Toothed belts move two axes of a robot. Each belt is open, and its two ends meet in this part, which ties them to the moving carriage. The same part also grips one unbroken run.

- Belt: 8 mm pitch, 50 mm wide, steel cords, 2.2 mm thick without its teeth; round-bottomed tooth spaces 5.2 mm wide and 3.4 deep suit it.
- Pull: up to 2.95 kN either way along the belt, reversing every cycle.
- A flat metal block lies against the belt's back, 112 x 76 mm. Four M6 screws come through it from behind, on 64 mm along the belt and 63 across.
- The belt must not be crushed, however hard the screws are tightened.
- Room on the tooth side: 17.3 mm from the belt's back.
- 90 a year.

Friction alone would need a heavy squeeze on the belt, so the teeth take the pull. Fourteen grooves at 8 mm pitch give each belt end seven teeth: 2,950 / 7 = 420 N per tooth, about 2.5 MPa on a groove's flank.

The grooves must take the whole width of the teeth. A groove 52 mm long with half-round ends is full width over only 46.8 mm: the corners of the 50 mm wide teeth foul, hold the belt out of its bed and are crushed by the screws. So the grooves are 57 mm long overall, which gives 51.8 mm at full width. Their bottoms are round like the teeth, with a radius of 2.6 mm; a flat bottom leaves the teeth without support in its corners. The grooves run 2 mm into each land, so they are cut from the face of the lands, 5.6 mm deep, and not only from the floor of the bed: no cutter reaches under the lands. That leaves 1.3 mm of metal beside the M6 threads.

The belt lies in a bed 53 mm wide and exactly 2.2 mm deep. The lands beside it close on the block metal to metal, so tightening the screws cannot crush the cords.

The lands are 11.5 mm wide and have room for the four M6 threads, which run through the full 13 mm. They are drilled 5 mm and tapped M6, 32 mm either side of the middle along the belt and 31.5 mm either side across it; the program draws them at 6 mm, the thread's outside diameter. At about 9 kN of preload and a friction of 0.15, four screws hold 5.4 kN, well above the pull.

Aluminium 6061-T6 flat bar is light on a moving axis and mills quickly. The part is sawn to 112 mm, then bed, grooves and threads are cut from one side, the grooves with a ball-ended cutter. At 90 a year a mould or die would not pay.

CAD program (build123d, mm):

```python
"""Belt clamp. x runs along the belt; the belt's back and the face of the block lie at z = 13, and the teeth point to z = 0."""

import math
from collections import defaultdict
from build123d import *

BELT_PITCH = 8
BELT_W = 50
BELT_T = 2.2
GROOVE_D = 5.2
GROOVE_H = 3.4
CLAMP_L = 112
CLAMP_W = 76
CLAMP_T = 13
CLAMP_ACROSS = 63
CLAMP_ALONG = 64
CLAMP_TEETH = 14
CUT = Mode.SUBTRACT


def slab(x0, x1, y0, y1, z0, z1, mode=Mode.ADD):
    with Locations((min(x0, x1), min(y0, y1), min(z0, z1))):
        Box(abs(x1 - x0), abs(y1 - y0), abs(z1 - z0), align=Align.MIN, mode=mode)


HOLES, TAPS = defaultdict(dict), defaultdict(dict)  # clearance holes, of which this part has none, and threads
TAPS["Belt clamp"] = {  # M6 right through: drilled 5 mm and tapped, but drawn at the thread's outside diameter
    (x, y): ((x, y, CLAMP_T), Vector(0, 0, -1), 6, 1, CLAMP_T, None)
    for x in (-CLAMP_ALONG / 2, CLAMP_ALONG / 2) for y in (-CLAMP_ACROSS / 2, CLAMP_ACROSS / 2)}


def screw_holes(piece):
    """Cuts the holes listed in HOLES and TAPS."""
    tools = [Solid.make_cylinder(d / 2, length, Plane(start, z_dir=way)) for start, way, d, length in HOLES[piece].values()]
    for start, way, d, pitch, depth, drilled in TAPS[piece].values():
        core = tap_drill(d, pitch) / 2
        corners = [(d / 2, depth), (core, depth), (core, drilled), (0, drilled + core / math.tan(math.radians(59)))] if drilled else [(d / 2, depth), (0, depth)]
        section = Face(Wire.make_polygon([(r, 0, z) for r, z in [(0, 0), (d / 2, 0), *corners]]))
        tools.append(Plane(start, z_dir=way) * Solid.revolve(section, 360, Axis.Z))
    if tools:
        add(tools, mode=CUT)


def tap_drill(d, pitch):
    return round(d - pitch + 0.01, 1)


CLAMP_GROOVES = [BELT_PITCH * (k - (CLAMP_TEETH - 1) / 2) for k in range(CLAMP_TEETH)]
CLAMP_BED_W, CLAMP_GROOVE_L = BELT_W + 3, BELT_W + 7  # the grooves run 2 mm into each land, so that their half-round ends clear the belt's teeth
ROUND_Z = CLAMP_T - BELT_T - GROOVE_H + GROOVE_D / 2  # the middle of the grooves' round bottoms

with BuildPart() as bottom:  # the lower half of a groove, as a ball-ended cutter leaves it
    with BuildSketch():
        SlotOverall(CLAMP_GROOVE_L, GROOVE_D, rotation=90)
        Rectangle(GROOVE_D, 2 * CLAMP_GROOVE_L, align=(Align.MAX, Align.CENTER), mode=CUT)
    revolve(axis=Axis.Y, revolution_arc=180)

with BuildPart() as p:
    slab(-CLAMP_L / 2, CLAMP_L / 2, -CLAMP_W / 2, CLAMP_W / 2, 0, CLAMP_T)
    slab(-CLAMP_L / 2, CLAMP_L / 2, -CLAMP_BED_W / 2, CLAMP_BED_W / 2, CLAMP_T - BELT_T, CLAMP_T, CUT)  # the belt's bed
    with BuildSketch(Plane.XY.offset(CLAMP_T)):  # the grooves are cut from the face of the lands
        with Locations(*[(x, 0) for x in CLAMP_GROOVES]):
            SlotOverall(CLAMP_GROOVE_L, GROOVE_D, rotation=90)
    extrude(amount=ROUND_Z - CLAMP_T, mode=CUT)
    with Locations(*[(x, 0, ROUND_Z) for x in CLAMP_GROOVES]):
        add(bottom.part, mode=CUT)
    screw_holes("Belt clamp")

result = p.part
```
